This is the turning half of the swashplate, which passes the pilot's commands to the spinning rotor head. It turns at 4,250 rpm and tilts up to 12 degrees any way about a spherical bearing on the 3.5 mm main shaft. Take the centre of that bearing as datum.

The spherical bearing's outer race is 8 mm across and 3 mm high, centred on the datum. Four link balls point outward at 90-degree steps, their centres 10.1 mm from the axis in the datum plane. Each ball's centre stands 2.4 mm off its seat, on an M1.6 stud 2 mm long. Below, a 10 x 15 x 3 mm bearing carries the ring that does not turn; it reaches from 5.5 to 2.5 mm under the datum, and its inner ring is 11.7 mm across. Within 12.6 mm of the axis the fixed ring rises to 2.8 mm under the datum. 

Stalled servos push with 45 N along the shaft. Play anywhere here is felt in flight. One per machine, 2,000 a year.

Both bearings must share one axis, or the swashplate wobbles once a turn. The ring is therefore turned from 6061-T6 bar, spigot first, then bored. The four arms are milled and tapped afterwards.

The spherical race sits in an 8.03 mm bore on a small ledge, and the lower bearing on a spigot of 9.97 mm. Each fit leaves 0.03 mm for bonding, which removes the play. An 11.4 mm shoulder stops on the lower bearing's inner ring only. Under the race the bore is 7.6 mm, so the tilted shaft passes freely: at 12 degrees it reaches 1.8 + 5.5 × tan 12° = 3.0 mm from the axis.

The arms end 7.7 mm out, which puts the balls at 10.1 mm. They are 3.8 mm wide and high, and their undersides run 0.9 mm above the fixed ring. The M1.6 threads are 2.55 mm deep, and the drill stops about 0.6 mm short of the race.

The part in CadQuery (millimetres):

```python
"""Swash inner ring."""

import math

import cadquery as cq

SCREW = 1.6
PITCHES = {1.5: 0.3, 1.6: 0.35, 2: 0.4, 2.5: 0.45}
BOND = 0.03
BALL_STAND = 2.4
INNER_R = 10.1
SWASH_BEARING = (10, 15, 3)
SWASH_BEARING_Z = -5.5
SWASH_RACE = (8, 3)


def tapped(at, along, length, d=SCREW, beyond=1.0):
    return {"at": at, "along": along, "d": round(d - PITCHES[d], 2), "depth": length + beyond, "tap": d, "tap_depth": length}


def bore(body, holes):
    """Takes the holes out of the body; threads stay plain at their major diameter."""
    for hole in holes:
        mouth = cq.Plane(origin=hole["at"] - hole["along"] * 0.01, normal=hole["along"])
        body = body.cut(cq.Workplane(mouth).circle(hole["d"] / 2).extrude(hole["depth"] + 0.01))
        body = body.cut(cq.Workplane(mouth).circle(hole["tap"] / 2).extrude(hole["tap_depth"] + 0.01))
    return body


def half_section(points):
    """The (radius, z) outline of a turned shape."""
    return cq.Workplane("XZ").polyline(points).close()


def polar(radius, degrees):
    return cq.Vector(radius * math.cos(math.radians(degrees)), radius * math.sin(math.radians(degrees)), 0)


INNER_SEAT = INNER_R - BALL_STAND
INNER_HOLES = [tapped(polar(INNER_SEAT, a), polar(-1, a), 2.55, beyond=0.55) for a in (0, 90, 180, 270)]


def inner_ring_blank():
    race, spigot, top = (SWASH_RACE[0] + BOND) / 2, (SWASH_BEARING[0] - BOND) / 2, SWASH_BEARING_Z + SWASH_BEARING[2]
    return half_section([(3.8, SWASH_BEARING_Z), (spigot - 0.2, SWASH_BEARING_Z), (spigot, SWASH_BEARING_Z + 0.2), (spigot, top), (5.7, top), (5.7, -1.9), (INNER_SEAT + 0.6, -1.9), (INNER_SEAT + 0.6, 1.9),
                         (race, 1.9), (race, -SWASH_RACE[1] / 2), (3.8, -SWASH_RACE[1] / 2)])


arm = cq.Workplane("XY").box(2 * INNER_SEAT, 3.8, 16).edges("|Z").fillet(0.5)

# Rounds the inside corners between the disc and the arms, as a cutter leaves them.
outline = (
    cq.Workplane("XY")
    .cylinder(16, 6.6)
    .union(arm)
    .union(arm.rotate((0, 0, 0), (0, 0, 1), 90))
    .edges("|Z")
    .filter(lambda e: math.hypot(e.Center().x, e.Center().y) < 6.7)
    .fillet(1.1)
)

ring = inner_ring_blank().revolve(360, (0, 0, 0), (0, 1, 0)).intersect(outline)
result = bore(ring, INNER_HOLES)
```
